This board forms the left side of a sun lounger's 980 mm long seat panel and carries the ends of all its cross boards. Measure from the hinge end, and across from the inner edge. Seventeen square tenons enter that edge, each 32 mm wide, 9.9 mm thick and 28 mm long, centred 10 mm below the lying surface: two at 30 and 950 mm, and fifteen from 95.4 to 884.6 mm at equal pitch. The board lies on a steel rail that supports it from 28 to 48 mm across. Screws of 4.8 mm come up through the rail 38 mm across, at 36, 226, 331, 621 and 931 mm, and reach 14.5 mm into the wood. When someone kneels close to this board, one tenon may press down with up to 1,100 N. Bare skin touches it, and it stays out in the rain. 5,000 a year are made.

I make it from acacia, 60 x 20 mm, with the grain lengthwise. The mortises are routed 29 mm deep, 1 mm deeper than the tenons, so that glue has somewhere to go. They are 10 mm high, which leaves cheeks of 5 mm above and below. A router leaves round ends, so each mortise is 38 mm long with 3.5 mm corner radii: these centre the square tenon, and the spaces beside it take spare glue.

The lower cheek hangs free inside the rail. It bridges the 38 mm opening along the grain, and 1,100 N spread over it gives about 45 MPa. Between slat mortises 18 mm of solid wood remains.

The screw pilots, 3.4 mm wide and 16 mm deep, stop 4 mm below the surface. They pass 7 mm outside the bottoms of the mortises. The long edges are rounded to 1.5 mm for the skin, and the board is oiled.

The model, in CadQuery:

```python
"""Seat stile left.

x = 0 is the lounger's middle: the inner edge lies at x = -220, and the board runs outward from it to x = -280.
y runs from the hinge end, and z = 0 is the lying surface.
"""

import cadquery as cq

WIDTH, OVERHANG = 560, 12
FRAME_W = WIDTH - 2 * OVERHANG
RAIL_W = 20
RAIL_X = (FRAME_W - RAIL_W) / 2
SEAT_SCREWS_Y = (790, 980, 1085, 1375, 1685, 1785, 1910)
SEAT_PILOT = 3.4
SEAT_PILOT_L = 16
BOARD_W = 60
BOARD_T = 20
SLAT_W = 42
EASE = 1.5
BACK_L = 760
SEAT_L = 980
PANEL_GAP = 2
SEAT_SLATS = 15
KNUCKLE = 6
SPAN = WIDTH - 2 * BOARD_W
TENON = (32, 10)
TENON_L = 28
CHEEK = 5
GLUE_ROOM = 1
MORTISE_END, MORTISE_R = 3, 3.5  # a mortise's round ends centre the square tenon and take its spare glue
SEAT_Y = BACK_L - OVERHANG + KNUCKLE
FOOT_Y = SEAT_Y + SEAT_L + PANEL_GAP
LEFT = -1


def slat_centres(length, count):
    gap = (length - 2 * BOARD_W - count * SLAT_W) / (count + 1)
    return [BOARD_W + gap + SLAT_W / 2 + k * (SLAT_W + gap) for k in range(count)]


SEAT_SLATS_Y = slat_centres(SEAT_L, SEAT_SLATS)
SEAT_PILOTS = [(RAIL_X, y - SEAT_Y) for y in SEAT_SCREWS_Y if y < FOOT_Y]
side = LEFT
length = SEAT_L
wide, thick = TENON

board = (
    cq.Workplane("XY", origin=(side * (SPAN + BOARD_W) / 2, 0, -BOARD_T))
    .box(BOARD_W, length, BOARD_T, centered=(True, False, False))
    .edges("|Y")
    .fillet(EASE)
)

places = [BOARD_W / 2, *SEAT_SLATS_Y, length - BOARD_W / 2]
mortises = (
    cq.Workplane("YZ", origin=(side * SPAN / 2, 0, 0))
    .pushPoints([(y, -CHEEK - thick / 2) for y in places])
    .rect(wide + 2 * MORTISE_END, thick)
    .extrude(side * (TENON_L + GLUE_ROOM))
    .edges("|X")
    .fillet(MORTISE_R)
)

pilots = (
    cq.Workplane("XY", origin=(0, 0, -BOARD_T))
    .pushPoints([(side * x, y) for x, y in SEAT_PILOTS])
    .circle(SEAT_PILOT / 2)
    .extrude(SEAT_PILOT_L)
)

result = board.cut(mortises).cut(pilots)
```
